Last gear in the drive of a robot vacuum's wheel, turning the wheel's axle. Heights run along the axle from its shoulder.

- Axle: hexagon 5 mm across flats, from 0 to 5.2 mm, above a 5.96 mm round shoulder. A clip sits just above 5.2 mm.
- A 10 mm bronze bush ends 0.2 mm below the shoulder and takes end thrust.
- Driving pinion: nylon, 12 teeth, module 0.8, 20 degrees, profile shift +0.3, 20.8 mm away, from 0 to 5.6 mm.
- Reduction 3.33 to 1.
- Torque 0.33 N m at 82 rpm, with peaks of 0.9 N m, both ways.
- Room: 34.2 mm across; another gear passes at 5.6 mm.
- Greased, closed gearbox.
- 60,000 a year, two per robot.

The ratio and centre distance lead to 40 teeth with a profile shift of -0.3, which balances the pinion's +0.3. The outside diameter is 33.1 mm, inside the 34.2 mm room.

At the 0.9 N m peak, the teeth carry 0.9 / 0.016 = 56 N. The negative shift and the backlash leave them 1.33 mm thick at the root, so with sharp corners there the form factor would be only 0.23. Over the full 5.2 mm width, that would be 56 / (5.2 × 0.8 × 0.23) = 59 MPa, close to acetal's yield at about 65 MPa. Acetal also cracks from sharp corners under reversing loads. The roots therefore have radii of 0.25 mm, which the pinion's tips clear. The straight flank below the involute is only 0.275 mm high, too short for radii of 0.3 mm. The radii raise the form factor to about 0.26 and lower the stress to 56 / (5.2 × 0.8 × 0.26) = 52 MPa, which acetal bears for short peaks. Acetal also runs well against the nylon pinion.

The gear is injection-moulded. Recesses 1.6 mm deep on both sides leave a 2 mm web in the middle, close to the rim's thickness, so the gear cools evenly and stays round. The 10 mm hub keeps the full width for the hexagon and matches the bush's face. The hexagon is 0.04 mm tight, so reversing doesn't hammer it. The gate lies in a recess, where its stub can't touch the gear that passes above.

The part in CadQuery (millimetres):

```python
"""Wheel gear. The axle's shoulder lies at z = 3.1."""

import math
import cadquery as cq

WALL = 2
TIGHT = 0.08


def step(start, length, angle):
    return start[0] + length * math.cos(math.radians(angle)), start[1] + length * math.sin(math.radians(angle))


SHIFT = 0.3
BACKLASH = 0.14
SLOW_M = 0.8
WHEEL_TEETH = 40
NEAR = (3.1, 8.3)
AXLE_DRIVE = 5
BUSH_D = 10
ROOT_R = 0.25  # at the teeth's roots; 0.3 would run into the involute


def teeth(module, count, shift, z0, z1):
    """Involute teeth of 20 degrees, the first on +x, with rounded roots."""
    angle = math.radians(20)
    pitch = module * count / 2
    base, tip, root = pitch * math.cos(angle), pitch + module * (1 + shift), pitch - module * (1.25 - shift)
    involute = lambda a: math.tan(a) - a
    half = lambda r: math.degrees((math.pi / 2 + 2 * shift * math.tan(angle) - BACKLASH) / count + involute(angle) - involute(math.acos(min(base / r, 1))))
    point = lambda r, way, tooth: step((0, 0), r, 360 * tooth / count + way * half(r))
    middle = (base + tip) / 2

    outline = cq.Workplane("XY", origin=(0, 0, z0)).moveTo(*point(base, -1, 0))
    for k in range(count):
        outline = (
            outline
            .threePointArc(point(middle, -1, k), point(tip, -1, k))
            .lineTo(*point(tip, 1, k))
            .threePointArc(point(middle, 1, k), point(base, 1, k))
            .lineTo(*point(root, 1, k))
            .lineTo(*point(root, -1, k + 1))
            .lineTo(*point(base, -1, k + 1))
        )
    # The innermost corners, two in each gap, are the roots
    return (
        outline.close()
        .extrude(z1 - z0)
        .edges("|Z")
        .filter(lambda e: math.hypot(e.Center().x, e.Center().y) < root + 0.05)
        .fillet(ROOT_R)
    )


def tight(diameter):
    """Interference of a press fit in plastics: about one per cent of a small diameter."""
    return min(round(0.008 * diameter + 0.004, 2), TIGHT)


def groove(outer, inner, start, end, draft):
    """A ring, true at start, with its sides leaning in by the draft towards end."""
    lean = abs(end - start) * math.tan(math.radians(draft))
    return (
        cq.Workplane("XZ")
        .polyline([
            (inner / 2, start),
            (outer / 2, start),
            (outer / 2 - lean, end),
            (inner / 2 + lean, end),
        ])
        .close()
        .revolve(360, (0, 0, 0), (0, 1, 0))
    )


z0, z1 = NEAR
rim = SLOW_M * WHEEL_TEETH - 6.4

across_flats = AXLE_DRIVE - tight(AXLE_DRIVE)
axle_hole = (
    cq.Workplane("XY", origin=(0, 0, z0))
    .polygon(6, across_flats / math.cos(math.radians(30)))
    .extrude(z1 - z0)
)

# Cored from both sides, between its rim and its hub
gear = (
    teeth(SLOW_M, WHEEL_TEETH, -SHIFT, z0, z1)
    .cut(groove(rim, BUSH_D, z0, (z0 + z1 - WALL) / 2, 3))
    .cut(groove(rim, BUSH_D, z1, (z0 + z1 + WALL) / 2, 3))
    .cut(axle_hole)
)

result = gear
```
